This stem slides in a 3.0 mm bore of a pipette controller's valve: at rest it must seal the pipette and vent the pump, then open gradually over 5 mm of rearward travel, with less than 5 µL displaced before it opens. From its rear end the bore runs 9.9 mm forward, a 1.6 mm pump port enters at 4.35 mm, and both ends flare at 25° to the axis to seat 2×1 mm O-rings, the rear one toward the pipette (5.2 mm wide), the front one to the vent (4.6 mm). At rest a spring of 3.2 N, rising to 5.1 N, pushes forward on a 2.3 mm E-clip at 25.15 mm, and the trigger's boss sits at 26.65 mm with a 2.4 mm hole; the stem goes in from the rear, has a cover 8.0 mm behind the bore, takes 10 N from the finger, and 20,000 are needed a year.

Fine metering needs round lands close to the bore size, so the stem is turned, in free-cutting 303 stainless steel. Its 2.97 mm lands leave 0.015 mm all round.

At rest the spring draws the rear O-ring into its cone, backed by a 3.8 mm head. The ring lets go after about 0.4 mm, when the head has displaced 4.5 µL (11.3 mm² × 0.4 mm).

Between the lands a 2.1 mm neck vents the pump port at rest. The front land enters the bore after 0.27 mm and chokes that vent. The rear land is clear of the bore's other end at 3.05 mm, followed by a 1.6 mm long taper, so the way to the pipette widens gradually. The front ring closes the vent at the end of the travel.

No ring slides in the bore, which keeps friction off the finger. The front ring goes on once the stem is through. Two barbs of 2.48 mm hold the trigger.

The part in CadQuery (millimetres):

```python
"""Valve stem, at rest; z points forward, and z = 0 lies 21.65 in front of the bore's rear end. A poppet, put in from the rear. The spring draws its seat ring into the rear cone, which it leaves after 0.4 of travel.
The front land enters the bore after 0.27 and chokes the vent as the needle's land draws out, so the pipette's share of the air
grows with the travel, from 0.3 ml a second to all of it; the vent ring lands at the end. No ring slides or enters the bore"""

import cadquery as cq

SHOULDER = 5
SHANK_D = 2.4
SHANK_L = 4
SHANK_GRIP = 0.08
SPRING_X = 3.5
CLIP_BORE = 2.3
CLIP_T = 0.6
LAND_D, POPPET_D, VENT_X, NEEDLE, STEM_END = 2.97, 3.8, -11.45, (-17, -18.6), -24
GROOVE_D = 2.1
GROOVE_W = 1.1
RING_X = (-5.8, -22.5)
SHANK = [(SHANK_D + over, SHOULDER + SHANK_L - z) for over, z in ((-0.5, 0), (SHANK_GRIP, 1.2), (SHANK_GRIP, 1.5), (-0.2, 1.7),
                                                                  (SHANK_GRIP, 2.8), (SHANK_GRIP, 3.1), (-0.2, 3.3), (-0.2, SHANK_L))]  # two barbs


def turned(*points):
    """A solid of revolution about z, from (diameter, z)."""
    return cq.Workplane("XZ").polyline([(d / 2, z) for d, z in points]).close().revolve(360, (0, 0, 0), (0, 1, 0))


def tube(d, bore, length):
    return cq.Workplane("XY").circle(d / 2).circle(bore / 2).extrude(length)


head = RING_X[1] - GROOVE_W / 2
stem = turned((0, SHOULDER + SHANK_L), *SHANK, (LAND_D, SHOULDER), (LAND_D, VENT_X), (GROOVE_D, VENT_X - 0.5), (GROOVE_D, NEEDLE[0]), (LAND_D, NEEDLE[1]),
              (LAND_D, head), (POPPET_D, head), (POPPET_D, STEM_END), (0, STEM_END))
for x in RING_X:
    stem = stem.cut(tube(POPPET_D + 1, GROOVE_D, GROOVE_W).translate((0, 0, x - GROOVE_W / 2)))
stem = stem.cut(tube(POPPET_D, CLIP_BORE, CLIP_T + 0.05).translate((0, 0, SPRING_X - 0.05)))

result = stem
```
